- Visor over a camera on the back of a truck's plastic hood. It shades the lenses and keeps dust and hands off.
- Datum: the camera's centre on the hood's flat face; u across, v up, w out.
- The camera is 104 wide, spans v = -58 to 36 and stands 66 out from its seat. It looks outward and down, and must see past the visor.
- Four M4 screws come through the hood from inside into the camera, at u = 32 each side, v = -16 and 24. The camera's cable passes at the centre, through a 16 hole in the hood.
- A screen recess begins at v = -74.
- The camera weighs 0.4 kg. A hand may knock the visor.
- Indoors. 200 a year. Tool cost must stay low.

The visor is a small shell, open below, where the camera looks out. That opening lets a plain two-part mould make it: the core leaves through the mouth and no slides are needed. ABS, 3 thick, matches a plastic hood and takes knocks.

It is 240 wide at the hood and 164 at the front, and stands 125 out, well past the camera's 66. The roof falls about 20 degrees toward the front. The mouth rises toward the front, so the front wall is only about 25 high and the view down and out stays open.

Walls have 1.5 degrees of draft. A closed back wall lies between hood and camera, so the camera's own four screws clamp the visor too. Those holes and the cable hole run across the mould's opening direction, so they are drilled in a jig afterwards.

CAD program (CadQuery, mm):

```python
"""Brow."""

from math import cos, radians, sin, tan
import cadquery as cq

BROW_OUT, BROW_T, BROW_BED, BROW_DRAFT, BROW_SCREWS = 125, 3, 0.05, 1.5, [(u, v) for u in (-32, 32) for v in (-16, 24)]
CLEAR = {3: 3.4, 4: 4.5, 5: 5.5, 6: 6.6, 8: 9, 10: 11, 12: 13.5, 16: 17.5, 20: 22}


def outline(points, radius, z):
    """A closed polygon at height z with its corners rounded."""
    wire = cq.Wire.makePolygon([cq.Vector(x, y, z) for x, y in points], close=True)
    return wire.fillet2D(radius, wire.Vertices())


BROW_MOUTH = cq.Plane(origin=(0, 0, -38), xDir=(1, 0, 0), normal=(0, 0.42, 1))
BROW_TOP = cq.Plane(origin=(0, 0, 86), xDir=(1, 0, 0), normal=(0, -0.37, 1))
BROW_BACK = cq.Plane(
    origin=(0, 0, 0),
    xDir=(1, 0, 0),
    normal=(0, -cos(radians(BROW_DRAFT)), -sin(radians(BROW_DRAFT))),
)


def brow_body(inset):
    """The visor as a solid, z up the hood's face and -y out of it; it runs on below its mouth."""
    profile = outline([(120, 0), (82, -BROW_OUT), (-82, -BROW_OUT), (-120, 0)], 9, -70)
    above = cq.Workplane(BROW_TOP).workplane(offset=-inset).rect(600, 600).extrude(200)
    return (
        cq.Workplane("XY", origin=(0, 0, -70))
        .newObject([profile])
        .toPending()
        .offset2D(70 * tan(radians(BROW_DRAFT)) - inset)
        .extrude(180, taper=BROW_DRAFT)
        .cut(above)
        .faces(">Z")
        .edges()
        .fillet(5 - inset)
    )


below = cq.Workplane(BROW_MOUTH).rect(600, 600).extrude(-200)
back = cq.Workplane(BROW_BACK).workplane(offset=-BROW_BED)
screws = back.pushPoints(BROW_SCREWS).circle(CLEAR[4] / 2).extrude(2 * BROW_T, both=True)
cable = (
    cq.Workplane(BROW_BACK)
    .workplane(offset=-BROW_BED)
    .circle(16 / 2)
    .extrude(2 * BROW_T, both=True)
)

result = brow_body(0).cut(brow_body(BROW_T)).cut(below).cut(screws).cut(cable)
```
